A cellar worker shuts a tank door with this nut, using both hands, wet gloves and no tools.

Datum: the face it bears on, the top of a steel bar's boss, 40 mm across with a 20.5 mm bore. The bar runs outward from the boss at the same level, then slopes down. The screw is M20 x 2.5 and stands up to 67 mm above the datum. Hands push with 150 N each, about 180 mm apart, and must not scrape the bar. Nothing may sweep further than 120 mm from the axis, as the door's arm rises past the datum at 124 mm, or stand more than 105 mm above the datum.

The pull needed is about 7 kN. The nut must not loosen by itself. It is washed with the tank, so avoid crevices. 2,000 a year.

Two hands give 150 N x 0.18 m = 27 N m, which on a greased M20 thread pulls about 27 / (0.19 x 0.020) = 7.1 kN. The lead angle is 2.5 degrees, so the thread holds itself.

Boss and handles are one investment casting in 304. Welded-on handles would leave joints to clean. The boss is 35 mm in diameter and 37 mm high, all of it threaded, which spreads the load against galling. Its lower edge is rounded by 4 mm, leaving a bearing face 27 mm across at about 29 MPa.

The handles are 16 mm round, with ball ends, and reach 105 mm from the axis. Their centre lines leave the axis 16 mm up and rise 16 degrees, so at 90 mm, where each hand pushes, there is over 30 mm of space to the bar's level.

The handles are too long to be fed with metal from the boss, so each gets a feeder, cut off and polished flush. The bearing face is milled and the thread tapped afterwards.

CAD program (FreeCAD, mm):

```python
"""Clamping nut."""

import FreeCAD as App
import Part
from FreeCAD import Vector

STUD_D = 20
NUT_D, NUT_H, NUT_R = 35, 37, 4
HANDLE_D, HANDLE_L, HANDLE_Z, HANDLE_RISE, HANDLE_BLEND = 16, 101, 16, 16, 2

O = Vector(0, 0, 0)
X = Vector(1, 0, 0)
Y = Vector(0, 1, 0)
Z = Vector(0, 0, 1)

tip = Vector(HANDLE_L + HANDLE_D / 2, 0, 0)
mid = Vector(HANDLE_L + HANDLE_D / 2 * 0.5**0.5, HANDLE_D / 2 * 0.5**0.5, 0)
shoulder = Vector(HANDLE_L, HANDLE_D / 2, 0)
root = Vector(0, HANDLE_D / 2, 0)

profile = Part.Wire(
    [
        Part.LineSegment(O, tip).toShape(),
        Part.Arc(tip, mid, shoulder).toShape(),
        Part.LineSegment(shoulder, root).toShape(),
        Part.LineSegment(root, O).toShape(),
    ]
)
handle = Part.Face(profile).revolve(O, X, 360)
handle = handle.rotated(O, Y, -HANDLE_RISE).translated(Vector(0, 0, HANDLE_Z))

nut = Part.makeCylinder(NUT_D / 2, NUT_H)
nut = nut.makeFillet(NUT_R, [e for e in nut.Edges if e.BoundBox.ZMax < NUT_H / 2])
nut = nut.rotated(O, Z, 90)  # keeps the seam clear of the handles
nut = nut.fuse(handle).fuse(handle.rotated(O, Z, 180))

# where the handles meet the nut
blend_edges = [
    e
    for e in nut.Edges
    if not e.Degenerated and isinstance(e.Curve, Part.BSplineCurve)
]
nut = nut.makeFillet(HANDLE_BLEND, blend_edges)
nut = nut.cut(Part.makeCylinder(STUD_D / 2, NUT_H))  # M20

result = nut
Part.show(result)
```
